At a robot's elbow, three shafts run one inside another. This wheel drives the outermost, and it must also hold the bearing of the next shaft in.

Zero is the back of the circlip on the outer shaft. The shaft's seat, 55.02 mm in diameter, runs to 25 mm, with a 5 × 5 × 20 mm key sunk 3 mm. The inner shaft's bearing, 35 × 62 × 14 mm, lies from 26 to 40 mm and has to be locked in. The motor's pinion has 26 teeth of module 2 on an axis 96 mm away, from 21 to 41 mm. The teeth of the next wheel, 132 mm across, begin at 47 mm, and its 48 mm hub at 40 mm. A fixed nose with an 80 mm bore surrounds the shaft up to 6 mm; a circlip in it, 73.9 mm inside, reaches to 0.5 mm.

Torque reaches 45 N m in grease. Flanks can't be ground after hardening. Allow for 300 wheels a year.

The centre distance and pinion give 70 teeth of module 2, 144 mm over the tips. An 18 mm face lies 1 mm inside the pinion's at each end. The tooth force is only 45 / 0.07 = 640 N.

The hub is 68 mm, so it enters the fixed nose with 6 mm all round, or 3 mm where its end dips into the nose's circlip, and 4.2 mm of steel is left over the keyway. Behind the 55 mm shaft bore comes a 62 mm seat for the inner shaft's bearing. Wheel and bearing therefore share one axis without another housing wall between them. A groove of 65 mm takes a circlip without lugs. The 74 mm collar round it ends at 45 mm, 2 mm before the next wheel's teeth.

It is 16MnCr5, turned, hobbed, broached and case-hardened, with the seats ground. The teeth are 0.1 mm thin for the warp that nobody will grind away.

CAD program (CadQuery, mm):

```python
"""J4 wheel. Heights run from the wrist centre; the brief's zero, the back of the outer shaft's circlip, is at z = 845."""

import math
import cadquery as cq

LEAD = 0.5  # lead-in chamfer of turned pieces and seats
KEY = (5, 5, 3)  # DIN 6885: width, height, depth in the shaft; the tube shafts take it too, for the sake of their walls
SLIM_CLIPS = {62: (65, 2, 4.5)}  # circlips of constant section, without lugs, for DIN grooves: groove, thickness, wall


def polar(r, angle):
    return r * math.cos(math.radians(angle)), r * math.sin(math.radians(angle))


BACKLASH = 0.1  # off each tooth's thickness: room for the warp of the quench, as the flanks stay as hobbed
S4_BEARING = 830  # 61911, with a lip seal before it


def flank(module, teeth, root, tip, thinned=BACKLASH):
    """One side of an involute tooth on the x axis, root to tip, as (radius, angle)."""
    pitch, pressure = module * teeth / 2, math.radians(20)
    base, half = pitch * math.cos(pressure), (math.pi * module / 2 - thinned) / (2 * pitch)
    involute = lambda a: math.tan(a) - a
    radii = [root + (tip - root) * t for t in (0, 0.15, 0.4, 0.7, 1)]
    return [(r, math.degrees(half + involute(pressure) - involute(math.acos(base / r)))) for r in radii]


S4_CLIP, S5_BEARING = S4_BEARING + 13, 871
module, teeth, z0, z1 = 2, 70, 867, 885
tip = module * (teeth + 2) / 2
bottom, top = S4_CLIP + 2.15, 890
hub, collar = 68 / 2, 74 / 2
shaft, seat = 55 / 2, 62 / 2

# turned blank
wheel = (
    cq.Workplane("XZ")
    .polyline([
        (hub - LEAD, bottom), (hub, bottom + LEAD), (hub, z0),
        (tip - LEAD, z0), (tip, z0 + LEAD), (tip, z1 - LEAD), (tip - LEAD, z1),
        (collar, z1), (collar, top - LEAD), (collar - LEAD, top),
        (seat + LEAD, top), (seat, top - LEAD), (seat, S5_BEARING),
        (shaft + LEAD, S5_BEARING), (shaft, S5_BEARING - LEAD), (shaft, bottom + LEAD), (shaft + LEAD, bottom),
    ])
    .close()
    .revolve(360, (0, 0, 0), (0, 1, 0))
)

# circlip groove
floor, thick, _ = SLIM_CLIPS[62]
groove = cq.Workplane("XY", origin=(0, 0, S5_BEARING + 14)).circle(floor / 2).extrude(thick + 0.15)
wheel = wheel.cut(groove)

# tooth gaps, with a tooth on +x
side = flank(module, teeth, tip - 2.25 * module, tip + 0.5)
pitch = 360 / teeth
left, right = [polar(r, a) for r, a in side], [polar(r, pitch - a) for r, a in side]
gap = (
    cq.Workplane("XY", origin=(0, 0, z0 - 0.1))
    .moveTo(*left[0])
    .spline(left[1:], includeCurrent=True)
    .lineTo(*right[-1])
    .spline(right[-2::-1], includeCurrent=True)
    .close()
    .extrude(z1 - z0 + 0.2)
    .val()
)
gaps = cq.Workplane("XY").polarArray(0, 0, 360, teeth).eachpoint(lambda loc: gap.moved(loc))
wheel = wheel.cut(gaps)

# keyway through the hub
roof = shaft - KEY[2] + KEY[1] + 0.3
keyway = cq.Workplane("XY", origin=(0, 0, bottom)).box(roof, KEY[0], S5_BEARING - bottom, centered=(False, True, False))
result = wheel.cut(keyway)
```
